This piece turns with the output of a hollow joint drive in a walking exoskeleton and passes 105 N m, or 130 N m when the brake slips, from a strain wave gear to a limb plate. Measured from the plate's face, the plate has a 40 mm pilot bore, 3.5 mm deep round a 32 mm through hole, eight M5 clearance holes on a 50 mm circle (screws reach 9.5 mm in) and two 4.05 mm dowel holes on the same circle; a 65 mm lip seal runs from 1.8 to 7.8 mm, a bearing ring of 60 mm bore lies from 8 to 21 mm and is clamped from beyond by a ring of 42 mm bore, which stands in the bearing's bore down to 17 mm, with eight M3 on 52 mm, and the gear's cup sits at 23 mm with a 24 mm pilot and twelve M4 on 32 mm. A 12 mm tube for a 6.4 mm cable stands in its middle from 12 mm on, and 200 are needed a year.

Everything here is concentric, so I turn it, with the seats of bearing, seal and gear in one chucking. 7075-T6 keeps it light and holds threads well. Eight M5 at 6 kN grip 8 x 6 kN x 0.15 x 25 mm = 180 N m, above the 130 that can arrive, so the two dowels only clock the plate.

The 60 mm seat ends at 16.7 mm, short of the bearing's far face, so the clamp ring pulls on the bearing and not on me. A 40 mm boss goes on to the gear's face at 23 mm. There twelve M4 at 3.5 kN grip only 101 N m on their given circle, 29 short of the 130 that can arrive and short even of 105, so the gear's cup would slip on me. Before it is built, these screws must be specified in class 12.9 and tightened to 5 kN, with about 3.7 N m each: 12 x 5 kN x 0.15 x 16 mm = 144 N m. That leaves little to spare, so that joint needs a test. The M3 are turned half a pitch from the M5.

The tube gets a 12.1 mm seat, 14 mm deep. Below it the bore opens as a cone from 10 to 32 mm, which eases the cable's bend. Hard anodising gives the seal a surface that wears slowly.

The model, in build123d:

```python
"""Output flange."""

import math
from build123d import *

LEAD = 0.5
PILOT_PLAY = 0.04
PITCH = {2.5: 0.45, 3: 0.5, 4: 0.7, 5: 0.8, 6: 1.0, 8: 1.25}
SEAL_D = (65, 80)
ROLLER_D, ROLLER_Z = (60, 90), (8, 21)  # crossed roller ring 6013
INNER_NIP = 0.3
DISC_Z = (17, 23)
DISC_SCREW_R = 26
FLEX_Z = (23, 26)
FLEX_SCREW_R = 16
FLEX_BOSS = 40
GEAR_PILOT = 24
TUBE_D = (10, 12)
TUBE_Z = (12, 79.5)
TUBE_SEAT = 12.1
FLANGE_PILOT, FLANGE_PILOT_H, FLANGE_SCREW_R = 40, 3, 25
PLATE_BORE = 32
CUT = Mode.SUBTRACT


def sin(angle):
    return math.sin(math.radians(angle))


def cos(angle):
    return math.cos(math.radians(angle))


def circle_of(count, radius, start=0):
    return [(radius * cos(start + 360 * k / count), radius * sin(start + 360 * k / count)) for k in range(count)]


DISC_SCREWS = circle_of(8, DISC_SCREW_R)
FLEX_SCREWS = circle_of(12, FLEX_SCREW_R)
FLANGE_SCREWS = circle_of(8, FLANGE_SCREW_R, 22.5)
FLANGE_DOWELS = circle_of(2, FLANGE_SCREW_R, 90)


def posts(points, d, z0, z1, plane=Plane.XY, mode=Mode.ADD):
    with Locations(*[plane.location * Pos(x, y, (z0 + z1) / 2) for x, y in points]):
        Cylinder(d / 2, abs(z1 - z0), mode=mode)


def holes(points, d, z0, z1, plane=Plane.XY):
    posts(points, d, z0, z1, plane, CUT)


def blind_threads(points, d, mouth, end, plane=Plane.XY):
    """Tapped from mouth to end, and drilled three pitches deeper."""
    holes(points, d, mouth, end, plane)
    holes(points, d - PITCH[d], mouth, end + math.copysign(3 * PITCH[d], end - mouth), plane)


def rounded(corners):
    """A face through corners (x, y), or (x, y, radius) where it is rounded."""
    with BuildSketch() as face:
        points = [c[:2] for c in corners]
        clockwise = sum(a[0] * b[1] - a[1] * b[0] for a, b in zip(points, points[1:] + points[:1])) < 0
        Polygon(*(points[::-1] if clockwise else points), align=None)
        for x, y, radius in (c for c in corners if len(c) == 3):
            fillet(face.vertices().sort_by_distance((x, y, 0))[0], radius)
    return face.sketch


def chamfered(profile):
    """The corners (diameter, z) of a turned profile, those given as (diameter, z, chamfer) cut off."""
    out = []
    for before, (d, z, *cut), after in zip(profile[-1:] + profile, profile, profile[1:] + profile[:1]):
        for other in (before, after) if cut else ():
            share = cut[0] / math.hypot((other[0] - d) / 2, other[1] - z)
            out.append((d + (other[0] - d) * share, z + (other[1] - z) * share))
        out += [] if cut else [(d, z)]
    return out


def half_section(profile):
    return Plane.XZ * rounded([(d / 2, z) for d, z in chamfered(profile)])


FLANGE_STEP = DISC_Z[0] - INNER_NIP
FLANGE_PROFILE = [
    (PLATE_BORE, -FLANGE_PILOT_H), (FLANGE_PILOT - PILOT_PLAY, -FLANGE_PILOT_H, LEAD), (FLANGE_PILOT - PILOT_PLAY, 0), (SEAL_D[0], 0, 1), (SEAL_D[0], ROLLER_Z[0]),
    (ROLLER_D[0], ROLLER_Z[0]), (ROLLER_D[0], FLANGE_STEP, LEAD), (FLEX_BOSS, FLANGE_STEP), (FLEX_BOSS, FLEX_Z[0]), (GEAR_PILOT - PILOT_PLAY, FLEX_Z[0]),
    (GEAR_PILOT - PILOT_PLAY, FLEX_Z[1], LEAD), (TUBE_SEAT, FLEX_Z[1], LEAD), (TUBE_SEAT, TUBE_Z[0]), (TUBE_D[0], TUBE_Z[0]), (TUBE_D[0], TUBE_Z[0] - 2)]

with BuildPart() as part:
    revolve(half_section(FLANGE_PROFILE), Axis.Z)
    blind_threads(FLANGE_SCREWS, 5, 0, 11)
    holes(FLANGE_DOWELS, 4, 0, 6.5)
    blind_threads(DISC_SCREWS, 3, FLANGE_STEP, FLANGE_STEP - 6.6)
    blind_threads(FLEX_SCREWS, 4, FLEX_Z[0], FLEX_Z[0] - 10.5)

result = part.part
```
